A loose sealing ring, 37 mm outside and 3 mm high, lies on the floor of a sheet-metal pump chamber and must be kept there, free to float by half a millimetre. Measured from that floor, the chamber's round wall has a bore of 75.9 mm, straight up to 5.3 mm, with a 0.8 mm radius at its foot; a 30 mm impeller eye turns through the ring, and the impeller's underside turns at 6.6 mm. Stage pressure of up to 0.6 bar acts downward in coolant emulsion. The ring wears, so the piece must come out for service; plan for 24,000 a year.

Holding by the chamber wall avoids screws and welds, and lets a fitter pull the piece out. I draw it from 0.6 mm 304 sheet as a shallow hat with an upright outer rim.

The rim measures 76.1 mm, so it presses into the wall with 0.2 mm of interference and yields as it goes in. It is 5 mm high, within the straight part of the wall. Its outside bend of 1.4 mm clears the radius at the foot, so the flat part can rest on the floor, where the stage's pressure keeps it.

The pocket has a 38 mm bore and 3.5 mm of height, which gives the ring 0.5 mm each way. A 32 mm hole clears the eye by 1 mm a side and still overlaps the ring. The top is 4.1 mm above the floor, so the impeller passes with 2.5 mm to spare.

The part in FreeCAD (millimetres):

```python
"""Neck ring retainer."""

import math

import FreeCAD as App
import Part
from FreeCAD import Vector

CHAMBER_T = 0.8
NEST_R = 38.75
RETAINER_T, RETAINER_BEND, RETAINER_H, RETAINER_HOLE, RETAINER_POCKET = 0.6, 0.8, 3.5, 32, 38
RETAINER_RIM, RETAINER_GRIP = 5, 0.2  # the rim is pressed into the chamber's spigot, and gives like a core plug's


def left(d):
    """Direction to the left of d in the XZ plane, with x to the right and z up."""
    return Vector(-d.z, 0, d.x)


def sheet_section(line, t, bend):
    """Section of sheet t thick along its middle line, which turns at right angles; bend is the inside radius."""
    directions = [(q - p).normalize() for p, q in zip(line, line[1:])]
    sides, starts, ends = [], [], []
    for side in (t / 2, -t / 2):
        edges = []
        start = line[0] + left(directions[0]) * side
        starts.append(start)
        for corner, d0, d1 in zip(line[1:], directions, directions[1:]):
            centre = corner + (d1 - d0) * (bend + t / 2)
            turn = left(d0).dot(d1)  # 1 to the left, -1 to the right
            r = bend + t / 2 - side * turn
            a, b = centre - d1 * r, centre + d0 * r
            middle = centre + (d0 - d1) * (r / math.sqrt(2))
            edges.append(Part.LineSegment(start, a).toShape())
            edges.append(Part.Arc(a, middle, b).toShape())
            start = b
        end = line[-1] + left(directions[-1]) * side
        edges.append(Part.LineSegment(start, end).toShape())
        ends.append(end)
        sides.append(edges)
    end_edge = Part.LineSegment(ends[0], ends[1]).toShape()
    start_edge = Part.LineSegment(starts[1], starts[0]).toShape()
    return Part.Face(Part.Wire(sides[0] + [end_edge] + sides[1][::-1] + [start_edge]))


def retainer_line():
    half = RETAINER_T / 2
    wall, rim = RETAINER_POCKET / 2 + half, NEST_R - CHAMBER_T + RETAINER_GRIP / 2 - half
    return [
        Vector(RETAINER_HOLE / 2, 0, RETAINER_H + half),
        Vector(wall, 0, RETAINER_H + half),
        Vector(wall, 0, half),
        Vector(rim, 0, half),
        Vector(rim, 0, RETAINER_RIM),
    ]


line = retainer_line()
t = RETAINER_T
bend = RETAINER_BEND

shell = sheet_section(line, t, bend).revolve(Vector(0, 0, 0), Vector(0, 0, 1), 360)

result = shell
Part.show(result)
```
